A glass column 1.56 m long hangs in a tester from one point near its top, and is shaken there to pack its filling. A piece is needed between glass and holder, which lets the column be taken out by hand.

Heights are from the holder's top face, on the column's axis.

- Glass: a neck of 12 mm diameter from -21 to 17 mm; above 17 mm it widens to 16 mm. The piece stays on the glass.
- Holder: a tapered seat, 21.4 mm wide at the top and 19 mm wide at -11 mm, with a 13 mm gate at the front.
- Removal: a lift of 15 mm must free the piece from the seat.
- Load: the column's weight, and 15 N to and fro at up to 43 Hz.
- No metal or hard plastic may touch the glass.
- Surroundings: 5 to 35 °C, fuel vapour, gel dust.
- 400 a year.

The column must sit firmly enough to be shaken, yet come out with one lift. A tapered stopper does this: weight wedges it into the seat, and any upward movement frees it.

Silicone grips the glass, stays elastic from 5 to 35 °C and keeps the holder off it. Fuel swells and softens it, so a splash must be wiped off at once; traces of vapour air out again. The bung is compression moulded, and its taper lets it out of the mould.

It is 28 mm high and narrows from 25 to 19 mm, the same slope as the seat. It sits 11 mm deep, so a 15 mm lift leaves its lower end 4 mm above the holder. The other 17 mm stand above the holder and reach up to where the glass widens. That shoulder rests on the bung, so the column does not hang by friction alone.

The bore is 11.8 mm on 12 mm glass, a squeeze of 0.1 mm on each side.

The part in CadQuery (millimetres):

```python
"""Bung. Bored stopper on which the glass column hangs; z = 0 is its top, 17 mm above the holder's top face."""

import cadquery as cq

NECK_R = 6
BUNG_TOP = 25
BUNG_BOTTOM = 19
BUNG_H = 28
BUNG_FILLET = 1.5
GLASS_GRIP = 0.1  # silicone on glass, each side

bung = (
    cq.Workplane("XZ")
    .polyline([(0, -BUNG_H), (BUNG_BOTTOM / 2, -BUNG_H), (BUNG_TOP / 2, 0), (0, 0)])
    .close()
    .revolve(360, (0, 0), (0, 1))
    .faces(">Z")
    .edges()
    .fillet(BUNG_FILLET)
    .faces(">Z")
    .workplane(origin=(0, 0, 0))
    .hole(2 * (NECK_R - GLASS_GRIP))
)

result = bung
```
